In our plating head a 150 mm wafer with a 57.5 mm flat lies face down, and its seed layer must receive 5.3 A evenly round the edge. Design the contact that brings it there.

Datum: the wafer's centre and its face. Current comes from a titanium ring, whose flat underside is 0.5 mm below the face. A rubber bead, 2.5 to 4 mm outside the wafer's edge, presses your part up against that ring. Both lie in a seat of 83.1 mm radius with a flat 80.6 mm from the centre, parallel to the wafer's.

A sealing lip touches the wafer from 1.9 to 2.8 mm inside its edge. Only the zone outside the lip is dry, so contact must be made there. The wafer may lie 0.25 mm off centre. About 37 N of the clamping force is left for all contacts together. Wafers change two or three times an hour. Make 24 a year.

Even current calls for many light contacts, all within the 1.9 mm of dry rim. One ring of 301 spring strip, 0.1 mm thick, carries 48 fingers: 42 round the arc and 6 along the flat, 9.5 to 10 mm apart. Each passes 5.3 A / 48 = 0.11 A.

The ring is laser cut, the fingers are formed over a mandrel, and all is plated with 2 µm of gold over nickel, for a low and steady contact resistance.

- **Fingers.** Each is 3 mm wide and bends up by 30° just outside the wafer's edge. The tip touches 1.3 mm inside the edge, so it stays on the wafer and off the lip when the wafer lies 0.25 mm off centre.
- **Force.** The wafer pushes the tips back by 0.3 mm. With 3.8 mm of free length that takes 3EI/L³ x 0.3 = 0.78 N each, 37 N in all. Stress at the root is 0.78 x 3.8 / 0.005 = 590 MPa, which needs hard spring steel.
- **Outline.** 83 mm radius with a flat at 80.5 mm keys the ring in its seat.

The model, in FreeCAD:

```python
"""Finger ring. 48 like fingers are bent up outside the lip. The wafer presses their tips back by 0.3, with 0.8 N each on the seed layer, 1.3 inside its edge. The origin is on the wafer's axis at the ring's underside, 0.6 below the wafer's face"""

import math
import FreeCAD as App
import Part
from FreeCAD import Vector

WAFER_D = 150
WAFER_FLAT = 57.5
FINGER_T = 0.1
CONTACT_FOOT_R = 83
CONTACT_FLAT_Y = 80.5
SEAL_EDGE = -4
FINGER_ROOT = -2.5
FINGER_KNEE = -0.2
FINGER_W, FINGER_BEND_R, FINGER_ANGLE, FINGER_TIP_L, ROUND_FINGERS, FLAT_FINGERS = 3, 0.4, 30, 1.5, (42, 7.5), (6, 9.5)  # counts and pitches
WAFER_FLAT_Y = math.sqrt(WAFER_D**2 - WAFER_FLAT**2) / 2
UP = Vector(0, 0, 1)


def spaced(count, pitch):
    """A row about zero."""
    return [pitch * (k - (count - 1) / 2) for k in range(count)]


def flatted_disc(radius, flat_y):
    """A round face with a flat at the rear."""
    x = math.sqrt(radius**2 - flat_y**2)
    left, right = Vector(-x, flat_y, 0), Vector(x, flat_y, 0)
    arc = Part.Arc(left, Vector(0, -radius, 0), right).toShape()
    flat = Part.LineSegment(right, left).toShape()
    return Part.Face(Part.Wire([arc, flat]))


def wafer_outline(inset=0):
    """The wafer's edge with its flat, moved inward."""
    return flatted_disc(WAFER_D / 2 - inset, WAFER_FLAT_Y - inset)


def keyed_outline():
    """The outside of finger ring and contact ring, whose flat keeps them in line with the lip."""
    return flatted_disc(CONTACT_FOOT_R, CONTACT_FLAT_Y)


def bent_finger():
    """A finger along y, with the wafer's edge at y = 0."""
    def bend(radius, angle):
        a = math.radians(angle)
        return Vector(-FINGER_W / 2, FINGER_KNEE + radius * math.sin(a), FINGER_T + FINGER_BEND_R - radius * math.cos(a))

    inner, outer = FINGER_BEND_R, FINGER_BEND_R + FINGER_T
    a = math.radians(FINGER_ANGLE)
    tip = Vector(0, math.cos(a), math.sin(a)) * FINGER_TIP_L
    root_low = Vector(-FINGER_W / 2, SEAL_EDGE, 0)
    root_high = Vector(-FINGER_W / 2, SEAL_EDGE, FINGER_T)
    low_end, high_end = bend(outer, FINGER_ANGLE), bend(inner, FINGER_ANGLE)
    edges = [
        Part.LineSegment(root_low, bend(outer, 0)),
        Part.Arc(bend(outer, 0), bend(outer, FINGER_ANGLE / 2), low_end),
        Part.LineSegment(low_end, low_end + tip),
        Part.LineSegment(low_end + tip, high_end + tip),
        Part.LineSegment(high_end + tip, high_end),
        Part.Arc(high_end, bend(inner, FINGER_ANGLE / 2), bend(inner, 0)),
        Part.LineSegment(bend(inner, 0), root_high),
        Part.LineSegment(root_high, root_low),
    ]
    section = Part.Face(Part.Wire([edge.toShape() for edge in edges]))
    return section.extrude(Vector(FINGER_W, 0, 0))


finger = bent_finger()
fingers = [finger.translated(Vector(0, -WAFER_D / 2, 0)).rotated(Vector(), UP, angle) for angle in spaced(*ROUND_FINGERS)]
fingers += [finger.translated(Vector(x, -WAFER_FLAT_Y, 0)).rotated(Vector(), UP, 180) for x in spaced(*FLAT_FINGERS)]

ring = keyed_outline().extrude(UP * FINGER_T)
ring = ring.cut(wafer_outline(FINGER_ROOT).extrude(UP * FINGER_T))

result = ring.multiFuse(fingers).removeSplitter()
Part.show(result)
```
